A DC fuse with two flat blades lies across two insulators of equal height. Under one blade there is a copper busbar, 5 mm thick. Under the other there is nothing, so the fuse would sit crooked and strain its ceramic body when bolted down. Fill that space.

The blade is 20 mm wide and 4 mm thick. The insulator's top is a flat disc 32 mm across with an M8 thread 12 mm deep. An M8 x 20 bolt goes through a cable lug 3 mm thick, the blade and your part into that thread. The lug lies directly on the blade, so no current has to pass through your part. It works at up to 1,000 V in a dry cabinet. Two fuses a cabinet make 400 pieces a year.

Only the thickness is critical: it has to equal the busbar's. I therefore cut the spacer from 5 mm copper plate, the bars' thickness, so both blades lie level without machining. Steel would carry the clamping force as well, but copper can be tinned in one batch with the bars.

It is a ring of 20 mm, as wide as the blade, so it supports the full width and no edge stands out beside it. The 9 mm hole clears the M8 bolt. Lug, blade and spacer add up to 12 mm, which leaves 8 mm of the bolt in the insulator's thread, short of its bottom.

The ring is cut by laser and tumbled, because a burr would tilt the blade. It is then tinned like the busbars.

CAD program (build123d, mm):

```python
"""Fuse spacer."""

from build123d import *

CLEAR = {3: 3.4, 4: 4.5, 5: 5.5, 6: 6.6, 8: 9, 10: 11, 12: 13.5, 16: 17.5}


def pair(apart, middle=0):
    return (middle - apart / 2, middle + apart / 2)


BAR_W = 20
BAR_T = 5
HERE, MIDDLE = Location(), [(0, 0)]
STANDING, CUT = (Align.CENTER, Align.CENTER, Align.MIN), Mode.SUBTRACT


def span(size):
    return sorted(size) if isinstance(size, (tuple, list)) else pair(size)


def boss(d, z, at=MIDDLE, on=HERE, mode=Mode.ADD):
    z0, z1 = span(z)
    with Locations(*[on * Pos(u, v, z0) for u, v in at]):
        Cylinder(d / 2, z1 - z0, align=STANDING, mode=mode)


def holes(d, z, at=MIDDLE, on=HERE):
    boss(d, z, at, on, CUT)


d = BAR_W
bore = CLEAR[8]
length = BAR_T

with BuildPart() as ring:
    boss(d, (0, length))
    holes(bore, (0, length))

result = ring.part
```
